Front end of a 42 mm stepper motor with an air gap of only 0.08 mm. The part carries the shaft's front bearing and mounts the motor. Distances run forward from the stator's end face.

- Stator: 42 mm square, with a centring recess 37 mm across and 1.2 mm deep. Its coils stand 1.6 mm out of the face, within 34.6 mm diameter.
- Bearing: 6 x 15 x 5 mm, at 5 to 10 mm, pushed forward by a spring.
- Mounting face at 10 mm, to NEMA 17: a 22 mm pilot and four M3 screws on a 31 mm square, entering 4.5 mm.
- Four M3 tie bolts come through the stator on the same centres and end at 4.5 mm.
- Belt pull: 60 N, 15 mm in front of the bearing's middle, or 76 N on this bearing.
- The rotor must stay clear of the stator.
- 500 a year.

With 0.08 mm of air gap, what counts is how true the bearing sits to the stator. I mill the bell from 6061-T6 and cut the stator's spigot and the bearing's seat in one set-up, within 0.02 mm of each other.

- **Spigot:** 36.99 mm h7, 1 mm long, so it does not bottom in the 1.2 mm recess.
- **Bearing seat:** 15 mm H6, open toward the stator. The bearing stops against the ring of the pilot, which leaves a 12.5 mm hole for the shaft, and the spring's push lands on that shoulder.
- **Coil room:** 35 mm across and 4 mm deep, which clears the coils' ends by 2.4 mm.
- **Threads:** tie bolts and mounting screws share centres, so each corner has one M3 thread right through the 10 mm. Each screw uses 4.5 mm, and 1 mm stays free between their ends.
- **Outline:** 42 mm square with 3 mm corners.

CAD program (CadQuery, mm):

```python
"""Motor front bell."""

import cadquery as cq

LEAD_IN = 0.5
SLIP = 0.03  # off a spigot
PUSH_FIT = 0.01  # play in the bore of a bought hub or ring


def four(x, y):
    return [(x, y), (-x, y), (-x, -y), (x, -y)]


PILOT_L = 2
MOTOR_W, MOTOR_PILOT = 42, 22  # NEMA 17
TIE_AT = 31 / 2  # NEMA 17
TIES = four(TIE_AT, TIE_AT)
BELL_L, BELL_CORNER = 10, 3
REGISTER_D = 37
REGISTER_L = 1
COIL_ROOM = 35
COIL_ROOM_L = 4
STATOR_SPIGOT = REGISTER_D - PUSH_FIT  # on both bells: it centres the rotor in the air gap
MOTOR_BEARING_D = 15
BELL_PASS = 12.5

top = BELL_L + PILOT_L

body = (
    cq.Workplane("XY")
    .rect(MOTOR_W, MOTOR_W)
    .extrude(BELL_L)
    .edges("|Z")
    .chamfer(BELL_CORNER)
)
spigot = (
    cq.Workplane("XY")
    .circle(STATOR_SPIGOT / 2)
    .extrude(-REGISTER_L)
    .faces("<Z")
    .edges()
    .chamfer(0.3)
)
pilot = (
    cq.Workplane("XY", origin=(0, 0, BELL_L))
    .circle((MOTOR_PILOT - SLIP) / 2)
    .extrude(PILOT_L)
    .faces(">Z")
    .edges()
    .chamfer(LEAD_IN)
)

# coil room, bearing seat with a lead-in, and shaft pass
bore = (
    cq.Workplane("XZ")
    .polyline([
        (0, -REGISTER_L),
        (COIL_ROOM / 2, -REGISTER_L),
        (COIL_ROOM / 2, COIL_ROOM_L),
        (MOTOR_BEARING_D / 2 + LEAD_IN, COIL_ROOM_L),
        (MOTOR_BEARING_D / 2, COIL_ROOM_L + LEAD_IN),
        (MOTOR_BEARING_D / 2, BELL_L),
        (BELL_PASS / 2, BELL_L),
        (BELL_PASS / 2, top),
        (0, top),
    ])
    .close()
    .revolve(360, (0, 0, 0), (0, 1, 0))
)
ties = cq.Workplane("XY").pushPoints(TIES).circle(3 / 2).extrude(BELL_L)

result = body.union(spigot).union(pilot).cut(bore).cut(ties)
```
